The cargo box of a delivery rover needs a floor that is wider than the hull below it. Datum: the hull's centre, on top of its rails; X fore and aft.

- Rails: 20 mm wide, along Y ±202, with M5 slot nuts at X 0 and ±170.
- End walls: stand across the deck at X ±240 to ±243.
- Doors: their seals need an upright face at Y ±261, up to Z 64.
- Outer band: 2 mm thick, with its outer faces at X ±292 and Y ±215. It is welded on, round the deck's ends and under its sides.
- Hatch frame: 15 mm wide, centred on a 428 × 350 mm rectangle. Electronics under it must be reachable.
- Leads: 20 mm grommets at X ±257, Y ±30.

It carries 55 kg of goods. Rain and spills get in and must leave outside the hull wall, at Y ±212. One a rover, 25 a year.

The floor has to grow from the rails to the door seals, 49 mm a side beyond the hull. I fold it from one 3 mm sheet of 5052. Each side flares up at 40° and then turns upright into a sill whose top is at Z 64. One sheet leaves no seam along the sides, and the folds stiffen it.

The opening is 404 × 326 mm, so a 4.5 mm ledge is left inside the hatch frame for its weld. Six 5.5 mm holes take the rail screws.

Spilt water leaves by four 8 mm drains low in the flares, centred about 217 mm from the middle and so outside the hull. Their lips lie about 1.5 mm above the deck, so a shallow film stays behind.

The folds need four bend reliefs. They are notches 3 mm wide, just outside the end walls, and reach in to Y ±206, which is 6 mm inside the hull wall's outer face. Left open, they would let rain run through on to the rails and into their slots, so I have them welded shut over a backing bar, right out to the sheet's edge. The welds are ground flush above, beneath and at that edge, where the end walls, the rails and the outer band lie against them. The program draws the notches open, as the sheet is cut.

The sheet is laser-cut, brushed and bent, and then its reliefs are welded shut. Screw holes and drains lie close to the bends and would distort, so they are drilled afterwards. It is coated once the hatch frame, the end walls and the outer band are welded on.

The part in CadQuery (millimetres):

```python
"""Deck. The box's floor, flared up to a sill at each side, and open over the equipment bay.
What is spilt leaves by a drain at each corner, over the outer band's edge and outside the hull.
Z counts from the ground here, so the brief's datum lies at Z 380. PLINTH is the outer band, BULKHEAD an end wall and COAMING the hatch frame."""

from math import cos, radians, sin, tan
import cadquery as cq

CLEAR = {3: 3.4, 4: 4.5, 5: 5.5, 6: 6.6, 8: 9}  # ISO 273 medium
SKIN = 2
PLATE = 3
HULL_Y = 212
HULL_TOP = 360
RAIL = 20
RAIL_Y = HULL_Y - RAIL / 2
PLINTH_X, PLINTH_Y, PLINTH_R = 292, 215, 4
DECK_Z, DECK_Y, FLARE, SILL_TOP = HULL_TOP + RAIL, 211, 40, 444
BOX_Y = 275
SIDE_T = 8
SIDE_IN = BOX_Y - SIDE_T
BULKHEAD_X = 240
SEAL_GAP = 6
SILL_Y = SIDE_IN - SEAL_GAP
DECK_BOLTS = (-170, 0, 170)
RISER_X = 257
RISER_Y = 30
GROMMET_D = 20
COAMING = (428, 350)
COAMING_W = 15
COAMING_LAND = 4.5
DRAIN_D, DRAIN_X, DRAIN_AT = 8, 222, 7.5


def both(points):
    """An outline from its right half."""
    return [*points, *((-y, z) for y, z in reversed(points))]


def oblong(length, width, corner):
    return cq.Sketch().rect(length, width).vertices().fillet(corner)


def setback(angle, radius):
    """From a sharp corner to where its radius begins."""
    return radius * tan(radians(abs(angle)) / 2)


DECK_HOLES = [(x, y) for y in (-RAIL_Y, RAIL_Y) for x in DECK_BOLTS]
FLARES = [cq.Plane((0, way * DECK_Y, DECK_Z), (way, 0, 0), (0, -way * sin(radians(FLARE)), cos(radians(FLARE)))) for way in (1, -1)]
DRAINS = [(-DRAIN_X, DRAIN_AT), (DRAIN_X, DRAIN_AT)]


def round_coaming(out):
    """An outline so far outside the rectangle on which the hatch frame is centred."""
    return oblong(COAMING[0] + 2 * out, COAMING[1] + 2 * out, 16 + out)


def flare_z(y):
    """The underside of the deck's flare."""
    return DECK_Z + (y - DECK_Y) * tan(radians(FLARE))


def trough(inset):
    """A solid between the sills, so far inside the sheet's outer surface."""
    sill_y = SILL_Y - inset
    points = [
        (DECK_Y - setback(FLARE, inset), DECK_Z + inset),
        (sill_y, flare_z(SILL_Y) + setback(90 - FLARE, inset)),
        (sill_y, SILL_TOP),
    ]
    return (
        cq.Workplane("YZ", origin=(-wing, 0, 0))
        .polyline(both(points))
        .close()
        .extrude(2 * wing)
        .edges("|X and (not >Z)")
        .fillet(2 * PLATE - inset)
    )


plane = cq.Plane((0, 0, DECK_Z), (1, 0, 0), (0, 0, 1))
x, y, wing, root = PLINTH_X - SKIN, PLINTH_Y - SKIN, BULKHEAD_X + PLATE, DECK_Y - setback(FLARE, 2 * PLATE)

deck = (
    cq.Workplane(plane)
    .placeSketch(oblong(2 * x, 2 * y, PLINTH_R))
    .extrude(PLATE)
)
# with a bend relief, which is welded shut after bending
deck = (
    deck.copyWorkplane(cq.Workplane(plane))
    .pushPoints([(0, -y), (0, y)])
    .rect(2 * (wing + PLATE), 2 * (y - root + PLATE))
    .cutBlind(PLATE)
)
deck = deck.union(trough(0).cut(trough(PLATE)))

deck = deck.copyWorkplane(cq.Workplane(plane)).pushPoints(DECK_HOLES).circle(CLEAR[5] / 2).cutBlind(PLATE)
deck = (
    deck.copyWorkplane(cq.Workplane(plane))
    .rarray(2 * RISER_X, 2 * RISER_Y, 2, 2)
    .circle(GROMMET_D / 2)
    .cutBlind(PLATE)
)
deck = (
    deck.copyWorkplane(cq.Workplane(plane))
    .placeSketch(round_coaming(-COAMING_W / 2 - COAMING_LAND))
    .cutBlind(PLATE)
)
for flare in FLARES:
    deck = deck.cut(cq.Workplane(flare).pushPoints(DRAINS).circle(DRAIN_D / 2).extrude(PLATE))

result = deck
```
